A tiny magnetic actuator with only 0.03 mN·m steers a flapping toy bird at about 2 m/s; design the surface that it turns, 28° each way about an upright hinge. From the hinge line, the fixed fin's edge is 0.6 mm ahead. The actuator's yoke is 11.8 mm high and reaches 3.6 mm aft, and from there a fork, 2.05 mm wide and 4.2 high, runs on to 9 mm aft. On the hinge line a pin's head, 1.3 mm across, stands 0.6 mm beyond each end of the yoke. A fixed keel passes below, from 13.7 mm under the yoke's centre at the hinge to 14.5 mm under it at 12.5 mm aft. It flies outdoors on calm days and meets grass on landing. Production is 200,000 a year.

With 0.03 mN·m available, area and lever have to stay small. About 7 cm² with its centre some 14 mm behind the hinge needs roughly 0.024 mN·m at 2 m/s (2.4 Pa × 7 cm² × 14 mm), which leaves a little over. The outline is about 28 mm long and 37 high, with most of it above the yoke's centre.

It is die cut from 2 mm foam sheet, which fits the yoke's fork for gluing and adds next to no inertia. The front edge stands 0.6 mm behind the hinge. At full throw its corner swings forward but still stays about 0.7 mm off the fin. A notch 14 mm high in that edge clears the yoke by 1.1 mm at each end, and the pins' heads by 0.5 mm. The lower edge follows the keel with about 1 mm of air, and the two upper rear corners are rounded to 4 mm.

CAD program (FreeCAD, mm):

```python
"""Rudder, flat in X (aft) and Y (up). The hinge line is at X = HINGE_X, and the yoke's centre on it at Y = HINGE_Z."""

import FreeCAD as App
import Part
from FreeCAD import Vector

SHEET = 2
HINGE_X = 158
HINGE_Z = 10.5
HINGE_GAP = 0.6
RUDDER_OUTLINE = [(HINGE_X + HINGE_GAP, 26.4), (183, 34.8), (187, 29.5), (184, 17), (171.5, -2.9), (HINGE_X + HINGE_GAP, -2.2)]
YOKE_ARM = 0.8
YOKE_BACK = 2.8
ACTUATOR_NOTCH = 14

points = [Vector(x, y, -SHEET / 2) for x, y in RUDDER_OUTLINE[::-1]]
outline = Part.makePolygon(points + points[:1])
rudder = Part.Face(outline).extrude(Vector(0, 0, SHEET))

for point, radius in zip(RUDDER_OUTLINE, (0.5, 4, 4, 30, 1, 0.5)):
    middle = Vector(point[0], point[1], 0)
    corner = min(rudder.Edges, key=lambda e: e.CenterOfMass.distanceToPoint(middle))
    rudder = rudder.makeFillet(radius, [corner])

notch = Part.makeBox(
    2 * (YOKE_BACK + YOKE_ARM),
    ACTUATOR_NOTCH,
    2 * SHEET,
    Vector(HINGE_X - YOKE_BACK - YOKE_ARM, HINGE_Z - ACTUATOR_NOTCH / 2, -SHEET),
)

result = rudder.cut(notch)
Part.show(result)
```
